The turning floor of a camera carries two motors and the nodding neck's bearings. Heights are from its underside; angles run from the front, anticlockwise from above.

- Turns in a fixed bore, 18.2 across, from 0.3 to 5.9 below, and rests on a ring of radius 23.7 to 26.9. A 5 x 2.8 plug passes up the centre.
- A fixed stop at the front, radius 27.6 to 32.6, reaches 0.3 below, where it is 1.4 degrees wide, and widens to 2.8 degrees at 1.9 below; travel 177.5 degrees each way, 0.088 N m.
- Neck axis: level, left to right, 22.2 up. Two flanged bushes, shanks 6.8 x 2.95 with a flat, seats 10.8 apart.
- Motors: can 24 x 19, shaft 7 off centre, ears 31 apart. One shaft points down at radius 18, 280 degrees; the other, on the right, is level, 15.8 from the neck axis, 25 degrees behind plumb.
- Housing: three screws at radius 39.2, at 60, 180 and 300 degrees, seats 6 up.
- Neck's travel: 45 degrees forward and 25 back. Stops on this piece end it; they meet the ends of the neck's drum, radius 24.7 about the neck axis, 88 degrees to each side of the neck.
- Retainer, against lifting: two screws into the spindle's end, 4.5 below, 5.9 left and right of centre.
- Circuit board, 1.2 thick: seat 6.4 up, two screws 24.5 left and right of centre and 19 forward.
- Two leads, 1.5 and 2 thick, are held at the front left, 19.7 and 18.2 up.
- Everything within radius 44. 100,000 yearly.

Both gear meshes depend on this piece, so spindle, bearing plates and motor seats are one ABS moulding and no assembly error comes between them. The floor is 2 mm thick and steps up to a 1.8 mm flange of 43.2 mm radius for the housing's screws.

The hollow spindle is 17.9 mm across at its end, with a 6 mm hole through the floor for the plug, whose diagonal is 5.7 mm.

Two upright plates, 2.8 and 3 mm thick at the neck axis, take the bushes. One slide forms both bores in line, together with the level motor's seat. The bores have a flat, so the bushes can't turn. Four 1.6 mm pegs locate each motor between its can and ears.

At the back a tapered lug meets the fixed stop. At 30 mm radius it takes 0.088 / 0.030 = 2.9 N. The flange is cut away on the right, where the level motor slides in.

The model, in build123d:

```python
"""Turntable. z counts from the ground, so the floor's underside lies at 12.8; the front is -y, the right +x. The cone is the housing."""

import math
from build123d import *

WALL = 2
BLEND = 0.5
DRAFT, SLIM_DRAFT, PIN_DRAFT = 1, 0.55, 0.6  # bosses and ribs; tall smooth walls; core pins
SLIP = 0.1
SCREW_L = 6
PILOT_D = 1.6
CLEAR_D = 2.4
BOSS_D = 4.4
SINK_D = 4.4
TIP_ROOM = 0.6
FORK_T, FORK_PRONG, FORK_DEEP, SUPPLY_D, LOOM_D = 1.2, 1.4, 2.4, 1.5, 2  # wedge slots that hold the leads
BODY_R = 46
HAT_D = 7.4
HAT_LIP = 0.6
MODULE = 0.5
PINION_TEETH = 18
WHEEL_TEETH = 54
SECTOR_TEETH = 45
PAN_CENTRES = MODULE * (PINION_TEETH + WHEEL_TEETH) / 2
TILT_CENTRES = MODULE * (PINION_TEETH + SECTOR_TEETH) / 2 + 0.05  # the head's weight takes up the bearing's play toward the pinion
PINION_WAY_D = MODULE * (PINION_TEETH + 2) + 0.6
CAN_D = 24
SHAFT_OFFSET = 7
EAR_PITCH = 31
EAR_W = 6
EAR_T = 0.8
SHAFT_L = 9
PEG_D = 1.6  # four pegs between can and ears locate each motor
SPINDLE_D, SPINDLE_WALL, SPINDLE_END_Z, WIRE_HOLE_D = 18, 1.8, 8.3, 6  # the supply lead's plug, 5 x 2.8, passes the hole
RETAINER_T = 1.2
RETAINER_SCREW_R = 5.9
STOP_R, STOP_Z, LUG_TIP, LUG_GROWTH = (27.6, 32.6), (10.9, 12.5), 2.2, 0.9  # where lug and stop overlap; degrees at the lug's tip, and more for each mm
TABLE_Z, TABLE_STEP_R, FLANGE_Z, FLANGE_T, FLANGE_R = 12.8, 35.5, 15.4, 1.8, 43.2
CONE_SCREW_R = 39.2
CONE_SCREW_ANGLES = (60, 180, 300)
CONE_SEAT_Z = 18.8
PAN_SHAFT_ANGLE, PAN_MOTOR_TURN, PAN_MOTOR_Z = 280, 25, 18.4
DRIVER_Z = 19.2
DRIVER_T = 1.2
DRIVER_R = 39.5
DRIVER_SCREWS = [(-24.5, -19), (24.5, -19)]
TILT_Z, TILT_DOWN, TILT_UP = 35, 45, 25
DRUM_R = 24.7
DRUM_ANGLE = 88
GLIDE = 0.12
CHEEK_X, CHEEK_R, CHEEK_FOOT, MOTOR_GAP_Y = (5.4, 8.4), 5.2, 13, (-3.6, 12.6)
BUSH_D = 6.8
BUSH_FLAT = 3
TILT_SHAFT_ANGLE = 25
SUPPLY_FORK = (-22.5, -11.6, 32.5)
LOOM_FORK = (-11.6, -11.3, 31)


def polar(r, azimuth):
    return (r * math.sin(math.radians(azimuth)), -r * math.cos(math.radians(azimuth)))


def lean(height, angle=SLIM_DRAFT):
    return abs(height) * math.tan(math.radians(angle))


def outline(points, plane=Plane.XZ):
    """A polygon; a third number rounds that corner."""
    with BuildSketch(plane) as sketch:
        with BuildLine():
            Polyline(*[point[:2] for point in points], close=True)
        make_face()
        for x, y, radius in (point for point in points if len(point) == 3):
            fillet(sketch.vertices().sort_by_distance((x, y))[0], radius)
    return sketch.sketch


def fan(r0, r1, a0, a1, z=0):
    """Part of an annulus between two azimuths."""
    with BuildSketch(Plane.XY.offset(z)) as sketch:
        with BuildLine():
            for r in (r0, r1):
                ThreePointArc(polar(r, a0), polar(r, (a0 + a1) / 2), polar(r, a1))
            for a in (a0, a1):
                Line(polar(r0, a), polar(r1, a))
        make_face()
    return sketch.sketch


def post(places, root, end, d, draft=DRAFT, mode=Mode.ADD, plane=Plane.XY):
    """Round bosses along z, d across at their free end and wider at the root."""
    radii = (d / 2 + lean(end - root, draft), d / 2)[:: 1 if end > root else -1]
    with Locations(*[plane.location * Pos(*at, (root + end) / 2) for at in places]):
        Cone(*radii, abs(end - root), mode=mode) if draft else Cylinder(d / 2, abs(end - root), mode=mode)


def hole(places, z0, z1, d, plane=Plane.XY):
    post(places, z0, z1, d, 0, Mode.SUBTRACT, plane)


def pilot(places, mouth, end, plane=Plane.XY, mode=Mode.SUBTRACT, d=PILOT_D):
    """Drafted holes for the thread-forming screws, at their size half way down."""
    post(places, mouth, end, d - lean(end - mouth, PIN_DRAFT), PIN_DRAFT, mode, plane)


def rib(at, root, end, size, turn=0, draft=DRAFT, mode=Mode.ADD):
    """A drafted block along z, of that size at its free end."""
    grow, ends = 2 * lean(end - root, draft), []
    for z, more in ((root, grow), (end, 0)):
        with BuildSketch(Plane.XY.offset(z)) as section:
            with Locations(at):
                Rectangle(size[0] + more, size[1] + more, rotation=turn)
        ends.append(section.sketch)
    loft(ends, ruled=True, mode=mode)


def fork(at, root, held, gap, turn=0, prong=FORK_PRONG, deep=FORK_DEEP, draft=SLIM_DRAFT):
    """A lug along z with a wedge slot, which holds something gap wide at the height held."""
    floor = held - math.copysign(gap / 2 + 0.1, held - root)
    mouth = floor + math.copysign(deep, held - root)
    rib(at, root, mouth, (gap + 2 * prong, FORK_T), turn, draft)
    rib(at, mouth, floor, (gap, 2 * FORK_T), turn, 5, Mode.SUBTRACT)


CONE_SCREWS = [polar(CONE_SCREW_R, a) for a in CONE_SCREW_ANGLES]
RETAINER_SCREWS = [(side * RETAINER_SCREW_R, 0) for side in (-1, 1)]
EARS = [(side * EAR_PITCH / 2, -SHAFT_OFFSET) for side in (-1, 1)]
TABLE_TOP = TABLE_Z + WALL
AXLE_PLANE = Plane(Pos(0, 0, TILT_Z) * Plane.YZ.location)
PAN_SHAFT = polar(PAN_CENTRES, PAN_SHAFT_ANGLE)
TILT_SHAFT = (polar(TILT_CENTRES, TILT_SHAFT_ANGLE)[0], TILT_Z + polar(TILT_CENTRES, TILT_SHAFT_ANGLE)[1])
PAN_MOTOR = Pos(*PAN_SHAFT, PAN_MOTOR_Z) * Rot(0, 0, PAN_MOTOR_TURN) * Rot(180, 0, 0)
TILT_MOTOR = Plane.YZ.location * Pos(*TILT_SHAFT, CHEEK_X[1]) * Rot(0, 0, TILT_SHAFT_ANGLE) * Rot(180, 0, 0)
PAN_EARS = [tuple((PAN_MOTOR * Pos(*at)).position)[:2] for at in EARS]
TILT_EARS = [tuple((TILT_MOTOR * Pos(*at)).position)[1:] for at in EARS]
PEG_Y = (EAR_W + PEG_D + SLIP) / 2
PEGS = [(i * math.sqrt(((CAN_D + PEG_D + SLIP) / 2) ** 2 - PEG_Y**2), j * PEG_Y - SHAFT_OFFSET) for i in (-1, 1) for j in (-1, 1)]
PAN_PEGS = [tuple((PAN_MOTOR * Pos(*at)).position)[:2] for at in PEGS]
TILT_PEGS = [tuple((TILT_MOTOR * Pos(*at)).position)[1:] for at in PEGS]
lug_arc = lambda z: LUG_TIP + LUG_GROWTH * (z - STOP_Z[0])


def stop_tooth(azimuth, root, tip, arc):
    """Lug and stop share the few degrees that the pan leaves; each is widest at its root."""
    loft([fan(STOP_R[0] - more, STOP_R[1] + more, azimuth - arc(z) / 2, azimuth + arc(z) / 2, z) for z, more in ((root, lean(tip - root, 2)), (tip, 0))], ruled=True)


def bush_section(plane, more=0):
    """The shank, with the flat that keeps it from turning."""
    with BuildSketch(plane) as section:
        Circle((BUSH_D + more) / 2)
        with Locations((0, BUSH_FLAT + more / 2)):
            Rectangle(2 * BUSH_D, BUSH_D, align=(Align.CENTER, Align.MIN), mode=Mode.SUBTRACT)
    return section.sketch


def table_section(inset=0):
    """Plate, step and flange; with an inset, the line that runs that far above their underside."""
    step_r = TABLE_STEP_R - inset
    return [(0, TABLE_Z + inset), (step_r - 0.1, TABLE_Z + inset), (step_r, FLANGE_Z + inset, BLEND), (FLANGE_R, FLANGE_Z + inset)]


def drum_lip(tilt):
    """Where the drum's outer corner lies (y, z) when it meets its stop."""
    y, z = polar(DRUM_R, 180 - DRUM_ANGLE - tilt)
    return y, TILT_Z + z


def cheek(points, rounds, side):
    """An upright bearing plate: the hull of its foot and its eyes, drafted except where the motor seats."""
    with BuildSketch(Plane.YZ.offset(side * CHEEK_X[1])) as plate:
        add(outline(points, Plane.XY))
        for at, r in rounds:
            with Locations(at):
                Circle(r)
    with BuildPart() as part:
        extrude(plate.sketch, CHEEK_X[1], dir=(-side, 0, 0))
        inner = lambda z: side * (CHEEK_X[0] + lean(z) - lean(TILT_Z))
        extrude(outline([(-side, 0), (inner(0), 0), (inner(2 * TILT_Z), 2 * TILT_Z), (-side, 2 * TILT_Z)]), BODY_R, both=True, mode=Mode.SUBTRACT)
        if side < 0:
            outer = lambda z: lean(z) - lean(TABLE_Z) - CHEEK_X[1]
            extrude(outline([(-BODY_R, 0), (outer(0), 0), (outer(2 * TILT_Z), 2 * TILT_Z), (-BODY_R, 2 * TILT_Z)]), BODY_R, both=True, mode=Mode.SUBTRACT)
    return part.part


foot, flange_top = TABLE_TOP - 0.5, FLANGE_Z + FLANGE_T
(low_y, low_z), (high_y, high_z), eye = *TILT_EARS, BOSS_D / 2 + 0.4
with BuildPart() as table:
    revolve(outline([*table_section(), (FLANGE_R, flange_top), (TABLE_STEP_R - 1.7, flange_top), (TABLE_STEP_R - 1.8, TABLE_TOP, BLEND), (0, TABLE_TOP)]), Axis.Z)
    # hollow spindle with the retainer's bosses
    post([(0, 0)], TABLE_Z, SPINDLE_END_Z, SPINDLE_D - SLIP, PIN_DRAFT)
    chamfer(table.edges().group_by(Axis.Z)[0], 0.3)
    fillet(table.edges().filter_by_position(Axis.Z, TABLE_Z, TABLE_Z).sort_by(SortBy.LENGTH)[0], BLEND)
    post([(0, 0)], SPINDLE_END_Z, TABLE_Z, SPINDLE_D - 2 * SPINDLE_WALL, mode=Mode.SUBTRACT)
    post(RETAINER_SCREWS, TABLE_Z, SPINDLE_END_Z, BOSS_D)
    pilot(RETAINER_SCREWS, SPINDLE_END_Z, SPINDLE_END_Z - RETAINER_T + SCREW_L + TIP_ROOM)
    hole([(0, 0)], TABLE_Z, TABLE_TOP, WIRE_HOLE_D)
    fillet(table.edges().filter_by_position(Axis.Z, TABLE_TOP, TABLE_TOP).sort_by(SortBy.LENGTH)[0], BLEND)
    stop_tooth(180, TABLE_Z + 0.5, STOP_Z[0], lug_arc)  # pan lug, at the back
    # seats of the cone
    post(CONE_SCREWS, FLANGE_Z + 0.5, CONE_SEAT_Z + HAT_LIP, HAT_D - 0.6)
    hole(CONE_SCREWS, CONE_SEAT_Z, CONE_SEAT_Z + HAT_LIP, BOSS_D + 3 * SLIP)
    hole(CONE_SCREWS, FLANGE_Z, flange_top, SINK_D)
    hole(CONE_SCREWS, FLANGE_Z, CONE_SEAT_Z, CLEAR_D)
    # bosses of the pan motor and the motor board
    post(PAN_EARS, FLANGE_Z + 0.5, TABLE_Z, BOSS_D)
    post(PAN_EARS, TABLE_TOP - 0.1, PAN_MOTOR_Z, BOSS_D + 0.2)
    post(DRIVER_SCREWS, foot, DRIVER_Z, BOSS_D)
    pilot(PAN_EARS, PAN_MOTOR_Z, TABLE_Z)
    pilot(DRIVER_SCREWS, DRIVER_Z, DRIVER_Z + DRIVER_T - SCREW_L - TIP_ROOM)
    hole([PAN_SHAFT], TABLE_Z, TABLE_TOP, PINION_WAY_D)
    rib((0, 4 - DRIVER_R), FLANGE_Z + 1, DRIVER_Z, (8, 1.2))  # rest under the board's front
    # cheeks; the right one carries the tilt motor
    pivot = ((0, TILT_Z), CHEEK_R)
    add(cheek([(-CHEEK_FOOT, foot), (CHEEK_R + 0.3, foot), (CHEEK_R - 0.02, TILT_Z), (0.1 - CHEEK_R, TILT_Z + 0.9), (0.3 - CHEEK_FOOT, TILT_Z - 2)], [pivot], -1))
    add(cheek([(low_y - eye - 0.2, foot), (high_y + eye + 0.3, foot), (high_y + eye, high_z), (high_y + 0.5, high_z + eye - 0.1), (1, TILT_Z + CHEEK_R - 0.15),
               (0.6 - CHEEK_R, TILT_Z + 2.3), (low_y - eye, low_z + 1)], [pivot, (TILT_EARS[1], eye - 0.02)], 1))
    for y, z in TILT_EARS:
        rib((CHEEK_X[0] - 0.9, y), foot, z + BOSS_D / 2, (3, BOSS_D - 0.4), draft=SLIM_DRAFT)
    fillet(table.edges().filter_by_position(Axis.Z, TABLE_TOP - 0.01, TABLE_TOP + 0.01).filter_by(GeomType.LINE).filter_by_position(Axis.X, -BODY_R, CHEEK_X[0] + 0.5), BLEND)
    extrude(bush_section(AXLE_PLANE, GLIDE), CHEEK_X[1], both=True, mode=Mode.SUBTRACT)
    hole([TILT_SHAFT], 0, CHEEK_X[1], PINION_WAY_D, Plane.YZ)
    hole(TILT_EARS, 0, CHEEK_X[1], PILOT_D, Plane.YZ)
    with Locations((TABLE_STEP_R - 6, MOTOR_GAP_Y[0], TABLE_TOP)):  # the tilt motor slides in through the flange
        Box(BODY_R, MOTOR_GAP_Y[1] - MOTOR_GAP_Y[0], 2 * WALL, align=Align.MIN, mode=Mode.SUBTRACT)
    # pegs for both motors; a keeper before the tilt pinion, so that it can't slide off its shaft
    post(PAN_PEGS, foot, PAN_MOTOR_Z + EAR_T, PEG_D)
    post(TILT_PEGS, CHEEK_X[1] - 0.5, CHEEK_X[1] + EAR_T, PEG_D, plane=Plane.YZ)
    for y, z in TILT_PEGS:  # plinths fill the pegs' shadow below the slide
        rib((CHEEK_X[1], y), foot, z - 0.55 if z < low_z else flange_top + 0.2, (2 * EAR_T, PEG_D + 0.1))
    rib((CHEEK_X[1] - SHAFT_L - 1.3, TILT_SHAFT[0]), foot, TILT_SHAFT[1] - 1, (1.6, 5))
    # forks for the leads; the loom's also braces the left cheek, and a rib ties the two
    fork(SUPPLY_FORK[:2], foot, SUPPLY_FORK[2], SUPPLY_D, 90)
    fork(LOOM_FORK[:2], foot, LOOM_FORK[2], LOOM_D, prong=3)
    rib(((SUPPLY_FORK[0] + LOOM_FORK[0]) / 2, LOOM_FORK[1]), foot, LOOM_FORK[2] - 3, (LOOM_FORK[0] - SUPPLY_FORK[0], FORK_T - 0.2), draft=SLIM_DRAFT)
    # tilt stops
    for side, tilt in ((-1, TILT_DOWN), (1, TILT_UP)):
        y, z = drum_lip(tilt)
        for size in ((2, 4), (9, 1.6)):
            rib((0, side * y), foot, z - 0.02, size)

result = table.part
```
